Third of four reductions in a small servo: a compound gear, free on a fixed 1.2 mm steel pin. All heights are from the servo's base.

It is driven by a pinion of 9 teeth, module 0.4, 25°, shift 0.2, 4.55 mm over the tips, 7.65 mm away, z = 23.45 to 25.9, at 3.33:1. It drives a 24-tooth wheel of module 0.5, 25°, 13 mm over the tips, 8.4 mm away on the other side, with its top at z = 23.45, at 2.67:1. That wheel's shaft is 4.2 mm thick from there up to 26.45.

The gear rests on another gear's end face at z = 20.55. From above, a 3.4 mm boss round the pin comes down to 24.75 and limits its float. The ceiling is at 26.6. At stall it passes 0.11 N·m; in use it turns back and forth, greased. We need 300,000 a year.

The small pinion decides the material. At 0.11 N·m its teeth carry about 48 N at a 2.3 mm radius. Over a 2.85 mm face at module 0.5 the roots see some 74 MPa, more than acetal's yield, so the gear is injection moulded in PA6-GF30.

The driven wheel lies low and the driving pinion high, so the 30-tooth wheel sits on top and the 9-tooth pinion hangs beneath it. The wheel is 12.25 mm over its tips, which leaves 0.175 mm to the 4.2 mm shaft. A profile shift of 0.3 keeps the 9 teeth from being undercut.

The wheel's top is dished to a 0.9 mm web, so the boss can reach in and hold the pin close to the load. Three gates on the rim's top face fill the wheel evenly. The bore is 1.24 mm over 4.1 mm of length, with a lead-in at the lower end that goes onto the pin.

CAD program (build123d, mm):

```python
"""Third gear."""

import math
from collections import namedtuple
from build123d import *

DECK_Z = 17.8
LEAD_IN = 0.3
ROOT_R = 0.3
PLAY = 0.05
Stage = namedtuple("Stage", "module centres pinion wheel shift pinion_d wheel_d")  # counts of teeth, the pinion's shift, diameters over the tips
STAGES = [Stage(0.3, 7.25, 9, 41, 0.45, 3.5, 12.15),
          Stage(0.3, 7.65, 10, 42, 0.15, 3.7, 12.75),
          Stage(0.4, 7.65, 9, 30, 0.2, 4.55, 12.25),
          Stage(0.5, 8.4, 9, 24, 0.3, 5.75, 13)]
PRESSURE_ANGLE, BACKLASH, ROOT_CLEARANCE = 25, 0.05, 0.25  # the last in modules
FACES = (0.8, 1.1, 2.1, 2.85)
WHEEL_GAP = 0.35
DECK_GAP = 0.2
GEAR_PLAY = 0.04
TIP_ROOM = 0.2
GEAR_RIM = 0.9
PIN_D = 1.2
Teeth = namedtuple("Teeth", "count module shift thinning tip root z0 z1 phase")


def involute(angle):
    return math.tan(angle) - angle


def pair(stage, pinion_z, wheel_z, wheel_phase=0.5):
    """The two toothings of a stage, each between two heights; the wheel's shift makes up the centre distance."""
    pressure, count, clearance = math.radians(PRESSURE_ANGLE), stage.pinion + stage.wheel, ROOT_CLEARANCE * stage.module
    working = math.acos(stage.module * count / 2 * math.cos(pressure) / stage.centres)
    shifts = (involute(working) - involute(pressure)) * count / 2 / math.tan(pressure)
    pinion_r, wheel_r = stage.pinion_d / 2, stage.wheel_d / 2
    return (Teeth(stage.pinion, stage.module, stage.shift, 0, pinion_r, stage.centres - wheel_r - clearance, *pinion_z, 0),
            Teeth(stage.wheel, stage.module, shifts - stage.shift, BACKLASH, wheel_r, stage.centres - pinion_r - clearance, *wheel_z, wheel_phase))


FIRST_Z = DECK_Z + DECK_GAP
SECOND_Z = FIRST_Z + FACES[0] + WHEEL_GAP
FOURTH_Z = SECOND_Z + FACES[1] + WHEEL_GAP
THIRD_Z = FOURTH_Z + FACES[3] + WHEEL_GAP
PINION_2, WHEEL_3 = pair(STAGES[2], (THIRD_Z - WHEEL_GAP, THIRD_Z + FACES[2]), (THIRD_Z, THIRD_Z + FACES[2] + TIP_ROOM))
PINION_3, OUTPUT_WHEEL = pair(STAGES[3], (FOURTH_Z, THIRD_Z), (SECOND_Z + PLAY, FOURTH_Z + FACES[3]))
WEB_3_TOP = WHEEL_3.z0 + GEAR_RIM


def level(z):
    return Plane.XY.offset(z)


def polar(radius, angle):
    return radius * math.cos(math.radians(angle)), radius * math.sin(math.radians(angle))


def gear_outline(teeth):
    """Involute teeth with round roots, the first tooth phase pitches past +x."""
    pressure = math.radians(PRESSURE_ANGLE)
    base, tip, root = teeth.module * teeth.count / 2 * math.cos(pressure), teeth.tip, teeth.root
    foot, pitch = max(base, root + teeth.module / 3), 360 / teeth.count
    thickness = math.pi / 2 + 2 * teeth.shift * math.tan(pressure) - teeth.thinning / teeth.module

    def half_angle(radius):
        return math.degrees(thickness / teeth.count + involute(pressure) - involute(math.acos(min(base / radius, 1))))

    radii = [foot + (tip - foot) * share for share in (0, 0.15, 0.4, 0.7, 1)]
    with BuildSketch(mode=Mode.PRIVATE) as outline:
        with BuildLine():
            for angle in ((k + teeth.phase) * pitch for k in range(teeth.count)):
                rising, falling = ([polar(r, angle + side * half_angle(r)) for r in radii] for side in (-1, 1))
                Spline(*rising)
                Line(rising[-1], falling[-1])
                Spline(*falling[::-1])
                ThreePointArc(falling[0], polar(root, angle + pitch / 2), polar(foot, angle + pitch - half_angle(foot)))
        make_face()
    return outline.sketch


def toothing(teeth, entry=None):
    """A toothed ring; entry is the chamfer (in from the tips, down from the top) that leads the mating wheel into it."""
    with BuildPart(mode=Mode.PRIVATE) as ring:
        with BuildSketch(level(teeth.z0)):
            add(gear_outline(teeth))
        extrude(amount=teeth.z1 - teeth.z0)
        if entry:
            inward, down = entry
            add(turned([(teeth.tip - inward, teeth.z1), (teeth.tip + inward, teeth.z1 - 2 * down), (teeth.tip + inward, teeth.z1)]), mode=Mode.SUBTRACT)
    return ring.part


def turned(corners, x=0, y=0):
    """A round body about the upright through (x, y), from its corners (radius, z) or (radius, z, rounding)."""
    with BuildPart(mode=Mode.PRIVATE) as body:
        with BuildSketch(Plane.XZ) as section:
            Polygon(*[corner[:2] for corner in corners], align=None)
            for corner in corners:
                if len(corner) > 2:
                    fillet(section.vertices().sort_by_distance(corner[:2])[0], corner[2])
        revolve(axis=Axis.Z)
    return Pos(x, y) * body.part


def socket(diameter, mouth, floor, x=0, y=0, lead_in=LEAD_IN):
    """A round hole from z = mouth to z = floor, with a lead-in."""
    step = math.copysign(lead_in, floor - mouth)
    return turned([(0, mouth), (diameter / 2 + lead_in, mouth), (diameter / 2, mouth + step), (diameter / 2, floor), (0, floor)], x, y)


def pin_bore(bottom, top):
    """A gear's bore, with a lead-in at the end that goes onto the pin."""
    return socket(PIN_D + GEAR_PLAY, bottom, top)


rim_r = WHEEL_3.root - GEAR_RIM
with BuildPart() as gear:
    add(toothing(PINION_3))
    add(toothing(WHEEL_3))
    # The wheel is dished for the cover's pin boss
    add(turned([(0, WHEEL_3.z1), (0, WEB_3_TOP), (rim_r - PLAY, WEB_3_TOP, ROOT_R), (rim_r, WHEEL_3.z1)]), mode=Mode.SUBTRACT)
    add(pin_bore(PINION_3.z0, WEB_3_TOP), mode=Mode.SUBTRACT)

result = gear.part
```
